An indoor robot on small casters needs a last support ahead and behind, in case a hard stop pitches it over.

Heights are from the floor. The part hangs from the underside of a 6 mm steel plate at z = 82, on an M6 thread 204 mm from the robot's middle. In forward travel the front casters touch the floor 138 mm from the middle; in reverse the rear ones touch at 126 mm. Laden, the robot would balance at roughly 20 degrees of pitch, and the part must meet the floor before that. It must also clear door sills 10 mm high.

It passes through a 32 mm hole in a floating skirt that can move 5 mm any way. In the worst case much of the robot's 540 N lands on it, while sliding. It should be replaceable from below. Make 400 a year.

The length follows from two limits: clear a 10 mm sill, but touch before the robot reaches its balance point. I put the sole 18 mm above the floor. The front skid's centre is 204 - 138 = 66 mm beyond the caster's contact and its sole's edge 74 mm, so it lands at about 14 degrees; the rear one lands at about 12.

That makes a 64 mm post. Its 20 mm diameter leaves 6 mm to the skirt's hole, more than the skirt's 5 mm movement.

I turn it from 6061-T6 bar in one chucking. An 11 mm bore from the sole hides the screw head 49 mm up, far from the floor. The remaining 15 mm under the head suits an M6 × 20 screw, which enters the 6 mm plate by 5 mm without standing out above it. One screw from below changes the skid. A 2 mm chamfer round the sole helps it slide over an edge.

CAD program (build123d, mm):

```python
"""Skid."""

from functools import cache
from build123d import *

BASE_Z = 82
SKID_D = 20
SKID_Z = 18
SKID_GRIP = 15
CLEAR = {3: 3.4, 4: 4.5, 5: 5.5, 6: 6.6}  # ISO 273 medium


def outline(corners, plane=Plane.XY):
    """A polygon of (u, v, corner radius)."""
    with BuildSketch() as sketch:
        with BuildLine():
            Polyline(*[c[:2] for c in corners], close=True)
        make_face()
        for u, v, r in corners:
            if r:
                fillet(sketch.vertices().sort_by_distance((u, v))[0], r)
    face = sketch.face()
    return plane * (face if face.normal_at().Z > 0 else -face)


def lathed(*points):
    """Revolves (radius, z) points into the part that is being built."""
    revolve(outline([(*p, 0)[:3] for p in points], Plane.XZ), Axis.Z)


@cache
def make_skid():
    """From its sole up; it meets the floor before the robot can tip over its casters."""
    r, bore, seat, top = SKID_D / 2, CLEAR[6] / 2, BASE_Z - SKID_Z - SKID_GRIP, BASE_Z - SKID_Z
    with BuildPart() as part:
        lathed((5.5, 0), (r - 2, 0), (r, 2), (r, top), (bore, top), (bore, seat), (5.5, seat))
    return part.part


result = make_skid()
```
